Solid tyre for the drive wheel of an indoor guided vehicle that often turns on the spot.
- Rim: aluminium, 37 mm wide. Its seat is 105 mm in diameter over the middle 27 mm, then rises at 45° to 108 mm lips.
- Axle 65 mm above the floor.
- Carries 294 N and passes 9 N m either way without creeping on the rim.
- Fork plates stand 31 mm from the wheel's middle on each side.
- Dusty floors, sometimes wet.
- Made at 20,000 a year.

Creep on the rim is the first worry, so the tyre is natural rubber, compression-moulded and vulcanised straight onto the primed seat. At 9 N m the flat of the seat alone would see 171 N over π × 105 × 27 mm², or 0.02 MPa.

The outside is 130 mm, which leaves 12.5 mm of rubber over the seat. A crown of 25 mm radius keeps the contact near the middle, so less rubber is dragged when the vehicle turns on the spot. Shoulders of 7 mm radius run out to 38 mm, and the rubber ends about 0.5 mm beyond the rim on each side.

For wet floors there are branched grooves, 1.5 mm wide and deep, in ten repeats a side. The two sides are staggered by half a repeat, so their edges don't all meet the floor together. Groove walls lie along the pull of four mould segments, and each segment draws straight out.

CAD program (CadQuery, mm):

```python
"""Tyre. Vulcanised onto the primed rim; 9 N m shears the whole bond, flanks and lips included, with 0.014 MPa. allowance: how much fuller the tread is cut in the mould."""

from math import asin, cos, degrees, radians, sin
import cadquery as cq

TYRE_D = 130
TYRE_W = 38
CROWN_R = 25
SHOULDER_R = 7
WALL_RIB_ANGLE = 64  # round the shoulder, from the crown
WALL_RIB_R = 0.4
SEAM_ANGLES, SEAM_H = (-39, 0, 39), 0.15  # fine beads round the crown and both shoulders
GROOVE_W = 1.5
GROOVE_DEPTH = 1.5
TREAD_REPEATS = 10
TREAD_ANGLE = 22
MOULD_SEGMENT = 90
TREAD = (
    [[(2.5, 0), (1.8, 9.5), (4.8, 17), (11.8, 24), (16.6, 30)], [(1.8, 7.5), (4.3, 9), (6.6, 11)], [(6.3, 18.9), (5.8, 25), (4.4, 30)]],
    [[(11, -1.5), (12.2, 7), (16.6, 13.5)], [(11.4, 3.6), (14, 5), (16.6, 7.2)]],
    [[(13.7, 17.5), (15.3, 19.2), (16.6, 21.5)]],
)
RIM_W = 37
LIP_D = 108
LIP_W = 3.5
LIP_FLANK = 1.5
TYRE_SEAT_D = 105
TYRE_R = TYRE_D / 2
CROWN_ANGLE = degrees(asin((TYRE_W / 2 - SHOULDER_R) / (CROWN_R - SHOULDER_R)))


def polar(radius, angle, z=0):
    return cq.Vector(radius * cos(radians(angle)), radius * sin(radians(angle)), z)


def revolved(profile):
    """A profile of (radius, z) on the XZ plane, turned round the Z axis."""
    return profile.revolve(360, (0, 0, 0), (0, 1, 0))


def both_sides(points):
    """Corners on the +Z side, followed by their mirror images."""
    return [*points, *((r, -z) for r, z in reversed(points))]


def sector(inner, outer, start, end):
    middle = (start + end) / 2
    a, b = polar(inner, start), polar(outer, start)
    return (
        cq.Workplane("XY")
        .moveTo(a.x, a.y)
        .lineTo(b.x, b.y)
        .threePointArc(polar(outer, middle), polar(outer, end))
        .lineTo(*polar(inner, end).toTuple()[:2])
        .threePointArc(polar(inner, middle), a)
        .close()
    )


def crown_point(angle, depth=0):
    """(radius, z) on the tyre's outside, where its normal leans by angle."""
    centre = cq.Vector(TYRE_R - CROWN_R, 0)
    if angle <= CROWN_ANGLE:
        return centre + polar(CROWN_R - depth, angle)
    return centre + polar(CROWN_R - SHOULDER_R, CROWN_ANGLE) + polar(SHOULDER_R - depth, angle)


def rim_seat():
    """The +Z half of the bed that the tyre sits in, from the lip inward."""
    return [(LIP_D / 2, RIM_W / 2 - LIP_W), (TYRE_SEAT_D / 2, RIM_W / 2 - LIP_W - LIP_FLANK)]


def tyre_section(depth):
    """The whole wheel's outline, depth under the tread."""
    outer, middle, inner = (crown_point(a, depth) for a in (CROWN_ANGLE, WALL_RIB_ANGLE, 90))
    return (
        cq.Workplane("XZ")
        .moveTo(0, depth - TYRE_W / 2)
        .lineTo(inner.x, -inner.y)
        .threePointArc((middle.x, -middle.y), (outer.x, -outer.y))
        .threePointArc(crown_point(0, depth), outer)
        .threePointArc(middle, inner)
        .lineTo(0, TYRE_W / 2 - depth)
        .close()
    )


def tread_groove(strokes, side, head, facing, width, space):
    """What one mould segment forms of a branched groove, with its floor parallel to the crown. head: the angle at which the pattern starts.
    The walls lie along facing, the segment's pull. space: what the segment can reach, facing +X"""
    groove = None
    for stroke in strokes:
        points = []
        for z, angle in stroke:
            p = polar(crown_point(degrees(asin(z / CROWN_R))).x, head - angle - facing, side * z)
            points.append((p.y, p.z))
        way = (
            cq.Workplane("YZ", origin=(TYRE_R + GROOVE_DEPTH, 0, 0))
            .moveTo(*points[0])
            .threePointArc(points[1], points[2])
        )
        for point in points[3:]:
            way = way.tangentArcPoint(point, relative=False)
        slot = way.offset2D(width / 2).extrude(-TYRE_R / 2)
        groove = slot if groove is None else groove.union(slot)
    return groove.intersect(space).rotate((0, 0, 0), (0, 0, 1), facing)


allowance = 0

bed = [(LIP_D / 2, TYRE_W), *rim_seat()]
heads = [TREAD_ANGLE + k * 180 / TREAD_REPEATS for k in range(2 * TREAD_REPEATS)]
core = revolved(tyre_section(GROOVE_DEPTH)).rotate((0, 0, 0), (0, 0, 1), 180)
space = sector(LIP_D / 2, TYRE_D, -MOULD_SEGMENT / 2, MOULD_SEGMENT / 2).extrude(TYRE_W, both=True).cut(core)
grooves = [solid for k, head in enumerate(heads) for strokes in TREAD
           for segment in {round((head - angle) / MOULD_SEGMENT) for stroke in strokes for _, angle in stroke}
           for solid in tread_groove(strokes, (-1) ** k, head, segment * MOULD_SEGMENT, GROOVE_W - 2 * allowance, space).solids().vals()]

# Ribs and seams: round beads, flattened where they are buried in the tyre
rib = crown_point(WALL_RIB_ANGLE)
beads = cq.Workplane("XZ")
for centre, lean in (
    (rib, WALL_RIB_ANGLE),
    (cq.Vector(rib.x, -rib.y), -WALL_RIB_ANGLE),
    *((crown_point(angle, WALL_RIB_R - SEAM_H), angle) for angle in SEAM_ANGLES),
):
    start, top, end = (centre + polar(WALL_RIB_R, lean + turn) for turn in (-120, 0, 120))
    beads = beads.moveTo(start.x, start.y).threePointArc(top, end).close()

tyre = (
    revolved(tyre_section(-allowance))
    .union(revolved(beads))
    .cut(revolved(cq.Workplane("XZ").polyline(both_sides([(0, TYRE_W), *bed])).close()))
    .cut(cq.Workplane("XY").newObject(grooves))
)

result = tyre
```
